A servo motor needs a rear end plate that holds the second shaft bearing and carries the encoder behind it. Zero is the face against the housing, positive to the rear; angles are about the shaft axis.

- Housing: 77 H7 bore, 1.5 mm sealing cord, four M5 × 14 screws at (±38, ±24) from the rear.
- Bearing: 35 × 11, from −9 to +2, free to slide. A spring washer behind it is 1.7 mm high at work and pushes with 60 N. Radial load 137 N.
- Shaft: 15 mm across up to +3, then 8 mm, passing through.
- Encoder: its plate rests at +9 on two M3 screws, 28.5 mm from the axis at 135° and 315°. Screw heads stand 1.8 mm ahead of the plate, 16 mm from the axis.
- Encoder cover: face at +12, 74 mm bore, same cord, four M2.5 screws at (±21.5, ±36.5).
- Earth terminal: M4 at 28.5 mm, 0°, facing forward at +1.5.
- Winding's connection board: 46 mm bore, rear face at −8.8. The power cores, 1.7 mm thick, run behind it, and the earth core loops half round the hub to its terminal.
- Within an 86 mm square, at 95 °C; 12,000 a year.

Two spigots, a bearing hub and bosses on both sides of one wall suit an A380 die casting, turned from each side.

The wall is 2.8 mm thick, from +3.7 to +6.5. Its front face is the floor for the spring washer, and its rear face stays clear of the encoder's screw heads, because two pads lift the plate to +9. The bearing seat is 35.015 mm, so the outer ring slides under the washer; 3 mm of hub round it is ample for 137 N. An 18 mm hole passes the shaft.

Both spigots are 4.4 mm long and 0.03 mm under their bores, with grooves 1.135 deep that squeeze the cord by 22 %. The M5 heads sit in open side notches with 5.5 mm of metal under them, so they end below the rear face. A short post brings the earth terminal forward to +1.5. Pockets in the corners and along the edges thin the rim, but at the middle of each side it stays 9 mm thick, against 2.8 mm in the wall, so the casting can shrink into holes there. The first castings must be sawn through at those places, to see that no hole reaches a sealing groove.

CAD program (FreeCAD, mm):

```python
"""Rear bracket. The solid's zero is the face against the housing; constants ending in _Z are stations from the motor's mounting face, 109 mm ahead of it."""

import math
import FreeCAD as App
import Part
from FreeCAD import Vector

SQUARE = 86
BRACKET_Z = 109
COVER_Z = 121
STOCK = 0.6  # left on the castings for turning
DRAFT = 1.2
LEAD_IN = 0.4
CORNERS = [(-1, 1), (-1, -1), (1, 1), (1, -1)]
BODY_SCREWS = [(sx * 38, sy * 24) for sx, sy in CORNERS]
NOTCH_W = 9.2
REAR_NOTCH_Z = 114.5
REAR_BORE_D = 77
SPIGOT_L, SPIGOT_PLAY, SKIRT_D = 4.4, 0.03, 72.3  # spigots are turned g6 and their bores H7 or closer, so 0.01 of play is the least
GLAND_DEPTH = 1.15
GLAND_W = 2
GLAND_AT = 0.8
REAR_BEARING = (15, 35, 11, 21.4)
REAR_BEARING_Z = 100
REAR_SEAT_D = 35.015
WAVE_H = 1.7
BRACKET_CORNER_D, REAR_HUB_D, REAR_HUB_Z, REAR_HOLE_D = 100, 41, 99.5, 18
WEB_Z, WEB_BACK_Z = REAR_BEARING_Z + REAR_BEARING[2] + WAVE_H, 115.5
PAD_Z, PAD_R, PLATE_ANGLE, POST_Z, EARTH_ANGLE = 118, 28.5, 45, 110.5, 0  # pads for the spring plate, post for the earth lug
COVER_BORE_D, ENCODER_ROOM_D = 74, 68.6
BRACKET_CORES = [[(26, 31.8, 1), (31, 27.2, 1), (36, 30.5, 1), (26, 39.5, 1)], [(9, 40.4, 0.6), (18.6, 35.8, 0.8), (18.6, 40.4, 0.8)], [(40.8, 8, 0.6), (40.8, 17.3, 0.8), (36.4, 17.3, 0.8)]]
COVER_THREAD = 6
LUG_X, LUG_Y = 21.5, 36.5
COVER_SCREWS = [(sx * LUG_X, sy * LUG_Y) for sx, sy in CORNERS]


def polar(r, angle):
    return r * math.cos(math.radians(angle)), r * math.sin(math.radians(angle))


def lean(height, angle=DRAFT):
    return height * math.tan(math.radians(angle))


def outline(points, z=0, growth=0, up=Vector(0, 1, 0)):
    """A closed wire through (x, y) or (x, y, corner radius). Only convex outlines can grow."""
    places = [Vector(p[0], 0, z) + up * p[1] for p in points]
    corners = []
    for i, place in enumerate(places):
        before = (places[i - 1] - place).normalize()
        after = (places[(i + 1) % len(places)] - place).normalize()
        half = before.getAngle(after) / 2
        inward = (before + after).normalize()
        tip = place - inward * (growth / math.sin(half))
        if len(points[i]) > 2:
            radius = points[i][2] + growth
            reach = radius / math.tan(half)
            middle = tip + inward * (radius / math.sin(half) - radius)
            corners.append((tip + before * reach, middle, tip + after * reach))
        else:
            corners.append((tip,))
    edges = []
    for i, corner in enumerate(corners):
        edges.append(Part.LineSegment(corners[i - 1][-1], corner[0]).toShape())
        if len(corner) == 3:
            edges.append(Part.Arc(*corner).toShape())
    return Part.Wire(edges)


def drafted(points, z, far, growth):
    """A prism from z to far, where its outline has grown."""
    return Part.makeLoft([outline(points, z), outline(points, far, growth)], True, True)


def section(*points):
    """Half of a round piece, as (radius, z) or (radius, z, corner radius)."""
    return Part.Face(outline(points, up=Vector(0, 0, 1)))


def revolve(face):
    return face.revolve(Vector(0, 0, 0), Vector(0, 0, 1), 360)


def gland(bore, face, way):
    """The O-ring's groove in a spigot that stands on that face."""
    floor, near, far = bore / 2 - GLAND_DEPTH, face + way * GLAND_AT, face + way * (GLAND_AT + GLAND_W)
    return section((floor, near), (bore / 2, near), (bore / 2, far), (floor, far))


def notches(z, far):
    """The four U-shaped notches for the body screws' heads."""
    cuts = []
    for x, y in BODY_SCREWS:
        side = math.copysign(1, x)
        wires = []
        for level, r in ((z, NOTCH_W / 2), (far, NOTCH_W / 2 + lean(far - z))):
            low, high = Vector(x, y - r, level), Vector(x, y + r, level)
            reach = Vector(side * 10, 0, 0)
            arc = Part.Arc(low, Vector(x - side * r, y, level), high).toShape()
            sides = Part.makePolygon([high, high + reach, low + reach, low])
            wires.append(Part.Wire([arc] + sides.Edges))
        cuts.append(Part.makeLoft(wires, True, True))
    return cuts


def through_hole(x, y, radius):
    return Part.makeCylinder(radius, 60, Vector(x, y, -30))


PADS = [polar(PAD_R, PLATE_ANGLE + a) for a in (90, 270)]
EARTH_POST = polar(PAD_R, EARTH_ANGLE)


def bracket_casting():
    """Its origin lies in the face that bears on the housing."""
    front, back = -STOCK, COVER_Z - BRACKET_Z + STOCK
    hub_face, web, web_back, pad, post = (z - BRACKET_Z for z in (REAR_HUB_Z - STOCK, WEB_Z, WEB_BACK_Z, PAD_Z + STOCK, POST_Z))
    hub, skirt, seat, room = REAR_HUB_D / 2, SKIRT_D / 2 - 0.5, REAR_SEAT_D / 2 - STOCK, ENCODER_ROOM_D / 2
    h = SQUARE / 2
    casting = drafted([(-h, -h), (h, -h), (h, h), (-h, h)], front, back, -lean(back - front))
    casting = casting.common(Part.makeCone(BRACKET_CORNER_D / 2, BRACKET_CORNER_D / 2 - lean(back - front), back - front, Vector(0, 0, front)))
    for notch in notches(REAR_NOTCH_Z - BRACKET_Z, back):
        casting = casting.cut(notch)
    for sx, sy in CORNERS:
        for pocket in BRACKET_CORES:
            core = drafted([(sx * x, sy * y, r) for x, y, r in pocket], back - 3, front, lean(back - 3 - front, 2))
            casting = casting.cut(core)
    casting = casting.fuse(revolve(section((0, hub_face), (hub + 1, hub_face), (hub + 1, front - SPIGOT_L), (REAR_BORE_D / 2 + 0.4, front - SPIGOT_L), (REAR_BORE_D / 2 + STOCK, front), (COVER_BORE_D / 2 + STOCK, back), (COVER_BORE_D / 2 + 0.4, back + SPIGOT_L), (0, back + SPIGOT_L)))).removeSplitter()  # hub and both spigots
    casting = casting.cut(revolve(section((0, hub_face), (seat + 0.3, hub_face), (seat - 0.3, web - STOCK, 0.8), (REAR_HOLE_D / 2, web - STOCK), (REAR_HOLE_D / 2 + 0.2, web_back), (room - 0.5, web_back, 1.5), (room, back + SPIGOT_L), (0, back + SPIGOT_L))))  # bearing seat and the encoder's room
    casting = casting.cut(revolve(section((hub, hub_face), (hub + 0.7, web, 1.5), (skirt - 0.4, web, 1.5), (skirt, front - SPIGOT_L), (skirt, hub_face))))  # room for the power cores
    bosses = [Part.makeCone(3.7, 3.5, pad - web_back, Vector(x, y, web_back)) for x, y in PADS]
    bosses.append(Part.makeCone(4.3, 4.5, web - post, Vector(*EARTH_POST, post)))
    bosses.append(Part.makeCone(3.7, 3.6, 1.5, Vector(*EARTH_POST, web_back)))
    for boss in bosses:
        casting = casting.fuse(boss)
    return casting.removeSplitter()


c, out, back = LEAD_IN, BRACKET_CORNER_D, COVER_Z - BRACKET_Z
hub_face, web, pad = (z - BRACKET_Z for z in (REAR_HUB_Z, WEB_Z, PAD_Z))
seat, spigot, rim = REAR_SEAT_D / 2, (REAR_BORE_D - SPIGOT_PLAY) / 2, (COVER_BORE_D - SPIGOT_PLAY) / 2
bracket = bracket_casting()
bracket = bracket.cut(revolve(section((out, 0), (spigot, 0), (spigot, c - SPIGOT_L), (spigot - c, -SPIGOT_L), (PAD_R, -SPIGOT_L), (PAD_R, hub_face), (seat + c, hub_face), (seat, hub_face + c), (seat, web), (0, web), (0, hub_face - 2), (out, hub_face - 2))))  # spigot and bearing seat
bracket = bracket.cut(revolve(section((out, back), (rim, back), (rim, back + SPIGOT_L - c), (rim - c, back + SPIGOT_L), (PAD_R + 5, back + SPIGOT_L), (PAD_R + 5, pad), (0, pad), (0, back + 5), (out, back + 5))))  # spigot for the cover, pads
bracket = bracket.cut(revolve(gland(REAR_BORE_D, 0, -1)))
bracket = bracket.cut(revolve(gland(COVER_BORE_D, back, 1)))
for x, y in BODY_SCREWS:
    bracket = bracket.cut(through_hole(x, y, 5.5 / 2))
for x, y in COVER_SCREWS:
    bracket = bracket.cut(Part.makeCylinder(2.5 / 2, COVER_THREAD, Vector(x, y, back - COVER_THREAD)))  # M2.5
    bracket = bracket.cut(Part.makeCylinder(2.05 / 2, COVER_THREAD + 1.5, Vector(x, y, back - COVER_THREAD - 1.5)))
for x, y in PADS:
    bracket = bracket.cut(through_hole(x, y, 3 / 2))  # M3
bracket = bracket.cut(through_hole(*EARTH_POST, 4 / 2))  # M4

result = bracket.removeSplitter()
Part.show(result)
```
